- Carries the knife rotor of a plastic granulator and takes its belt drive. 40 a year.
- Positions are in mm from the rotor's middle; the drive end is negative.
- Four knife carriers, 80 thick, are welded on at ±98.5 and ±298.5, and two 20 mm end discs at ±400 to ±420. All have a 130.1 bore.
- Seals for a 115 land at ±440 to ±452.
- Roller bearings 22220 (bore 100, 46 wide) with their inner faces at ±458, each held by an M100 x 2 nut 22 wide.
- Drive end: a seal for a 90 land at -531 to -543, then a taper bush of bore 80 from -560 to -649, with a 22 x 14 x 80 key.
- 580 N·m at 474 rpm, 1,450 N·m peak, with shocks. Knife force up to 6.9 kN between the bearings.
- The finished rotor is lifted by its ends.

Everything slides on from the ends, so the fitted diameters only fall outward: 130 for the carriers, 115 for the seals, 100 for the bearings, then 90 and 80 at the drive end. The steps at the bearings are their shoulders, and short tapers lead the seal lips onto their lands.

I turn it from S355 because the carriers are welded to it; a harder shaft steel would risk cracks there. Strength allows this. At the keyway, even the 71 mm circle left beside the 9 mm deep slot sees only 16 x 1,450 N·m / (π x 71³) = 21 MPa in torsion, and 6.9 kN at mid-span bends the 130 mm body to 8 MPa.

The bearing seats are m6, ground-smooth at Ra 0.8, and the seal lands Ra 0.4. Bare lands would be too soft: S355 has about 160 HB, where a seal wants at least 45 HRC, some 430 HB, and the lips would wear grooves into them. So the lands are hard-chromed. The welding can warp the shaft, so only after it are they turned 0.2 mm under size, to 114.8 and 89.8, then chromed and ground back to 115 and 90. That leaves 0.1 mm of chrome all round, at over 60 HRC. A relief of 97 mm separates each seat from its thread. Both ends have an M20 centre thread, 42 mm deep, which takes a swivel hoist ring for lifting. A plain eye bolt won't do, as the level rotor pulls it sideways, square to its thread.

CAD program (FreeCAD, mm):

```python
"""Rotor shaft."""

import FreeCAD as App
import Part
from FreeCAD import Vector

PITCH = {4: 0.7, 5: 0.8, 6: 1, 8: 1.25, 10: 1.5, 12: 1.75, 16: 2, 20: 2.5}
HALF = 400
DISC_T = 20
SHAFT_D, LAND_D, SEAT_D, NECK_D, END_D = 130, 115, 100, 90, 80  # land and neck are measured over 0.1 mm of hard chrome
BEARING_X = 458
THREAD_START, THREAD_END, NECK_END, SHAFT_END = 508, 528, 552, 652
RELIEF_D = 97
RELIEF_X = 502
SEAT_FIT, CENTRE_THREAD = 0.02, (20, 42)  # m6; DIN 332-D, which takes a swivel hoist ring
KEY_W = 22
KEY_L = 80
KEY_DEEP = 9
PULLEY_X = -495  # inner faces
FLYWHEEL_HUB_END = 154
BIG_BUSH = (127, 88.9, 122.68, (0, 105, 255), (52, 180))  # 3535: cone, length, circle of the half holes, screws, jacking holes
KEY_X = PULLEY_X - FLYWHEEL_HUB_END + BIG_BUSH[1] / 2
UP, DOWN = Vector(0, 0, 1), Vector(0, 0, -1)


def outline(corners):
    """A face in the XZ plane. A third value rounds a square corner to that radius."""
    points = [Vector(c[0], 0, c[1]) for c in corners]
    edges = []
    ends = []  # where the outline enters and leaves each corner
    for i, corner in enumerate(corners):
        p = points[i]
        if len(corner) > 2:
            r = corner[2]
            u = (points[i - 1] - p).normalize()
            v = (points[(i + 1) % len(points)] - p).normalize()
            middle = p + (u + v) * (r * (1 - 0.5 ** 0.5))
            ends.append((p + u * r, middle, p + v * r))
        else:
            ends.append((p, None, p))
    for i, (start, middle, end) in enumerate(ends):
        edges.append(Part.LineSegment(ends[i - 1][2], start).toShape())
        if middle is not None:
            edges.append(Part.Arc(start, middle, end).toShape())
    return Part.Face(Part.Wire(edges))


def tap(point, way, size, depth):
    """A blind thread; its core hole goes three pitches deeper."""
    return [Part.makeCylinder(size / 2, depth, point, way),
            Part.makeCylinder((size - PITCH[size]) / 2, depth + 3 * PITCH[size], point, way)]


def lathe(profile):
    return outline(profile).revolve(Vector(0, 0, 0), Vector(0, 0, 1), 360)


def shaft_flank():
    """From the drive end to the other. Each seal land begins with a lead-in."""
    body, land, seat, neck, end = SHAFT_D / 2, LAND_D / 2, (SEAT_D + SEAT_FIT) / 2, NECK_D / 2, END_D / 2
    disc, crest, relief = HALF + DISC_T, SEAT_D / 2, RELIEF_D / 2
    half = [(body, disc - 1), (body - 1, disc), (land, disc, 2), (land, BEARING_X - 4), (land - 1.2, BEARING_X), (seat, BEARING_X, 1.6), (seat, RELIEF_X - 1.5),
            (relief, RELIEF_X), (relief, THREAD_START - 1.5), (crest, THREAD_START), (crest, THREAD_END - 2), (crest - 2, THREAD_END)]
    drive_end = [(neck, THREAD_END, 2), (neck, NECK_END - 4), (neck - 1.2, NECK_END), (end, NECK_END, 3), (end, SHAFT_END - 2), (end - 2, SHAFT_END)]
    return [*[(p[0], -p[1], *p[2:]) for p in reversed(half + drive_end)], *half]


def keyway():
    """A slot along the shaft, open to the outside."""
    x, r, s = END_D / 2 - KEY_DEEP, KEY_W / 2, (KEY_L - KEY_W) / 2
    low, high = KEY_X - s, KEY_X + s
    a, b = Vector(x, -r, low), Vector(x, -r, high)
    c, d = Vector(x, r, high), Vector(x, r, low)
    slot = Part.Wire([
        Part.LineSegment(a, b).toShape(),
        Part.Arc(b, Vector(x, 0, high + r), c).toShape(),
        Part.LineSegment(c, d).toShape(),
        Part.Arc(d, Vector(x, 0, low - r), a).toShape(),
    ])
    return Part.Face(slot).extrude(Vector(2 * KEY_DEEP, 0, 0))


shaft = lathe([(0, -SHAFT_END), *shaft_flank(), (0, THREAD_END)])
shaft = shaft.cut(keyway())
for tool in tap(Vector(0, 0, -SHAFT_END), UP, *CENTRE_THREAD) + tap(Vector(0, 0, THREAD_END), DOWN, *CENTRE_THREAD):
    shaft = shaft.cut(tool)

result = shaft
Part.show(result)
```
